An electronics box on a robot must stay tight to IP65 when the hall is hosed down, and its lid is opened now and then for repairs. This is the seal under that lid.

The box's rim is machined flat: 170 × 196 mm outside, corners rounded by 10 mm, walls 6 mm thick. From the box's centre, M4 screws pass at (±76, ±89) mm, into posts of 8 mm radius. Each screw runs through a metal spacer, 7 mm across and 2 mm high, which sets the gap between rim and lid. The lid is stiff but not perfectly so: midway between screws it lifts by about 0.15 mm. The box warms and cools daily. 1,200 boxes a year.

The gap is fixed at 2 mm by the spacers, so the seal only has to be thicker and soft. A 3 mm sheet of closed-cell EPDM foam is squeezed by a third. Where the lid lifts by 0.15 mm, 0.85 mm of squeeze remains. Closed cells don't soak up water, and foam needs little force, which keeps that lift small.

The outline follows the rim. The strip is 8 mm wide, 2 mm more than the wall, so the wall's inner edge stays covered if the gasket shifts a little.

At the corners the inner edge is rounded by 28 mm. This leaves more than 6 mm of foam inside each 7 mm spacer hole and about 5 mm outside it, so water that gets down a screw is still kept out. The holes fit the spacers, which also locate the gasket. One stroke of a steel-rule die cuts outline, window and holes.

The part in build123d (millimetres):

```python
"""Lid gasket."""

from build123d import *

def top(z, x=0, y=0):
    return Plane((x, y, z), x_dir=(1, 0, 0), z_dir=(0, 0, 1))


def grid(length, width):
    return tuple((x * length / 2, y * width / 2) for x, y in ((1, 1), (-1, 1), (-1, -1), (1, -1)))


RDC_LENGTH = 170
RDC_WIDTH = 196
RDC_LID_SCREWS = grid(152, 178)
RDC_CORNER = 10
GASKET = 3
SPACER_D = 7
GASKET_WINDOW = (RDC_LENGTH - 16, RDC_WIDTH - 16, 28)


def discs(radius, points):
    with BuildSketch() as s:
        with Locations(*points):
            Circle(radius)
    return s.sketch


def raised(sketch, plane, low, high, mode=Mode.ADD):
    """Extrudes a sketch from low to high above a plane."""
    extrude(plane.offset(low) * sketch, high - low, dir=plane.z_dir, mode=mode)


def pierce(plane, points, d, thickness):
    raised(discs(d / 2, points), plane, -thickness - 0.5, 0.5, Mode.SUBTRACT)


with BuildPart() as p:
    with BuildSketch():
        RectangleRounded(RDC_LENGTH, RDC_WIDTH, RDC_CORNER)
        RectangleRounded(*GASKET_WINDOW, mode=Mode.SUBTRACT)
    extrude(amount=GASKET)
    pierce(top(GASKET), RDC_LID_SCREWS, SPACER_D, GASKET)

result = p.part
```
